One shaft carries a pump impeller, a motor rotor and a fan. It stands upright; z is measured up from the tank plate's underside, in mm.

| Neighbour | z | Bore |
|---|---|---|
| Impeller, keyed 6 x 6 x 14, M8 end bolt | -239.5 to -219, 1 mm shim above | 20 |
| Throttle bush, must not touch; gap 0.5 a side at most | -217 to -192 | 27.9 |
| Lip seal | 15 to 22 | 30 |
| Bearing 6206, fixed, circlip below | 28 to 44 | 30 |
| Rotor core, shrunk on from above | 87 to 177 | 32 |
| Bearing 6205 | 203 to 218 | 25 |
| Lip seal | 224 to 231 | 25 |
| Fan, flat at 8.5 from axis, circlip above | 236 to 253 | 20 |

It turns at 3,450 rpm and starts with 12 N m. The impeller, centred at -242, pulls sideways with 220 N and down with 400 N. The lower end runs in coolant. Make 3,000 a year.

The long overhang below the 6206 decides the stem. It is 27 mm thick and 0.45 mm clear of the bush. At 220 N it bends about 0.31 mm there. At 27.5 mm it would bend 0.30 mm with only 0.2 mm free, and touch.

**Material.** 420 stainless resists coolant and can be hardened where the lips run. The shaft is turned from bar, milled, induction hardened and ground.

**Steps.** The thickest part, 36 mm, lies between 6206 and rotor and gives each a shoulder. From there the diameters fall toward both ends, so every piece slides on from its own side. Seal tracks are 0.05 mm under the bearing bores, so bearings pass without scraping them. Cones of about 20 degrees lead the lips on.

**Fits.** The rotor seat is 32.04 mm for the shrink fit; bearing seats are 0.01 mm over size.

**Strength.** Nominal bending is highest at the stem's top: 220 N x 251 mm / (π x 27³ / 32) = 29 MPa.

**Lower end.** A round-ended keyway, an M8 thread 21 mm deep and a 60-degree centre.

The part in build123d (millimetres):

```python
"""Shaft."""

import math
from build123d import *

JOINT_Z = -210
MOTOR_Z = 17
CORE_Z = 132
TAP_DRILL, TAP_ROOM = {4: 3.3, 5: 4.2, 6: 5, 8: 6.8}, 2.5
SHAFT_TAP = (8, 21)
FLANGE_SPIGOT_H = 3.5
RECESS_Z = MOTOR_Z - FLANGE_SPIGOT_H - 0.5
WEAR_Z = -37
IMPELLER_Z = JOINT_Z + WEAR_Z + 0.5
HUB_TOP = 27.5
KEY_W = 6
KEY_L = 14
KEY_DEPTH = 3.5
SHIM_T = 1
BEARING_BORE = 30
BEARING_W = 16
REAR_BEARING_BORE = 25
REAR_BEARING_W = 15
TRACK_RELIEF = 0.05
LOWER_BEARING_Z = 28
UPPER_BEARING_Z = 203
FAN_Z = 236
FAN_HUB_L = 17
END_D, STEM_D, BODY_D, TAIL_D, NOSE_D, END_PLAY, SEAT_TIGHT = 20, 27, 36, 31, 22.5, 0.02, 0.01
ROTOR_BORE, ROTOR_TIGHT = 32, 0.04  # ISO 286 H7/s6
SHAFT_FOOT, SHAFT_TOP, FAN_FLAT, CHAMFER = -238, 257, 8.5, 0.8
CENTRE_D = 11  # 60 degree centre round the end thread, after DIN 332 D
CENTRE_DEPTH = CENTRE_D / 2 / math.tan(math.radians(30))
SHOULDER_Z = IMPELLER_Z + HUB_TOP + SHIM_T
KEY_Z = (SHAFT_FOOT + SHOULDER_Z) / 2
CLIP_SLOT = 1.6
BEARING_GROOVE = 28.6
FAN_SLOT = 1.3
FAN_GROOVE = 19
CORE_L = 90
FLIP = Rot(180, 0, 0)
DOWN = (Align.CENTER, Align.CENTER, Align.MAX)


def turned(*points, arc=360):
    """A body of revolution through (r, z) or (r, z, corner radius)."""
    with BuildPart() as body:
        with BuildSketch(Plane.XZ) as section:
            with BuildLine():
                Polyline(*[p[:2] for p in points], close=True)
            make_face()
            for r, z, radius in (p for p in points if len(p) == 3):
                fillet(section.vertices().sort_by_distance((r, z, 0))[0], radius)
        revolve(axis=Axis.Z, revolution_arc=arc)
    return body.part


def ring(outer, bore, height, z=0):
    return turned((bore / 2, z), (outer / 2, z), (outer / 2, z + height), (bore / 2, z + height))


def tapped(d, depth):
    """A blind tapped hole below z = 0, drilled a little deeper than its thread."""
    r, floor = TAP_DRILL[d] / 2, -depth - TAP_ROOM
    return turned((0, 0), (d / 2, 0), (d / 2, -depth), (r, -depth), (r, floor), (0, floor - 0.6 * r))


def shaft_steps():
    """(diameter, from, to) of each step, from the impeller to the fan; between steps that don't meet lies a lead-in cone."""
    core_low, core_high, rear_top = CORE_Z - CORE_L / 2, CORE_Z + CORE_L / 2, UPPER_BEARING_Z + REAR_BEARING_W
    return [(END_D - END_PLAY, SHAFT_FOOT, SHOULDER_Z),
            (STEM_D, SHOULDER_Z, RECESS_Z - 4),
            (BEARING_BORE - TRACK_RELIEF, RECESS_Z, LOWER_BEARING_Z),
            (BEARING_BORE + SEAT_TIGHT, LOWER_BEARING_Z, LOWER_BEARING_Z + BEARING_W),
            (BODY_D, LOWER_BEARING_Z + BEARING_W, core_low),
            (ROTOR_BORE + ROTOR_TIGHT, core_low, core_high),
            (TAIL_D, core_high + 4, UPPER_BEARING_Z),
            (REAR_BEARING_BORE + SEAT_TIGHT, UPPER_BEARING_Z, rear_top),
            (REAR_BEARING_BORE - TRACK_RELIEF, rear_top, FAN_Z - 3.5),
            (NOSE_D, FAN_Z),
            (END_D - END_PLAY, FAN_Z, SHAFT_TOP)]


with BuildPart() as shaft:
    add(turned((0, SHAFT_FOOT), *[(d / 2, z) for d, *ends in shaft_steps() for z in ends], (0, SHAFT_TOP)))
    ends = shaft.edges().filter_by(GeomType.CIRCLE).group_by(Axis.Z)
    chamfer(ends[0] + ends[-1], CHAMFER)
    add(ring(BODY_D, BEARING_GROOVE, -CLIP_SLOT, LOWER_BEARING_Z), mode=Mode.SUBTRACT)
    add(ring(BODY_D, FAN_GROOVE, FAN_SLOT, FAN_Z + FAN_HUB_L), mode=Mode.SUBTRACT)
    with BuildSketch(Plane.YZ.offset(END_D / 2 - KEY_DEPTH)):
        with Locations((0, KEY_Z)):
            SlotOverall(KEY_L, KEY_W, rotation=90)
    extrude(amount=KEY_W, mode=Mode.SUBTRACT)
    with Locations((FAN_FLAT, 0, FAN_Z)):
        Box(END_D, END_D, SHAFT_TOP - FAN_Z, align=(Align.MIN, Align.CENTER, Align.MIN), mode=Mode.SUBTRACT)
    with Locations(Pos(0, 0, SHAFT_FOOT) * FLIP):
        add(tapped(*SHAFT_TAP), mode=Mode.SUBTRACT)
        Cone(0, CENTRE_D / 2, CENTRE_DEPTH, align=DOWN, mode=Mode.SUBTRACT)

result = shaft.part
```
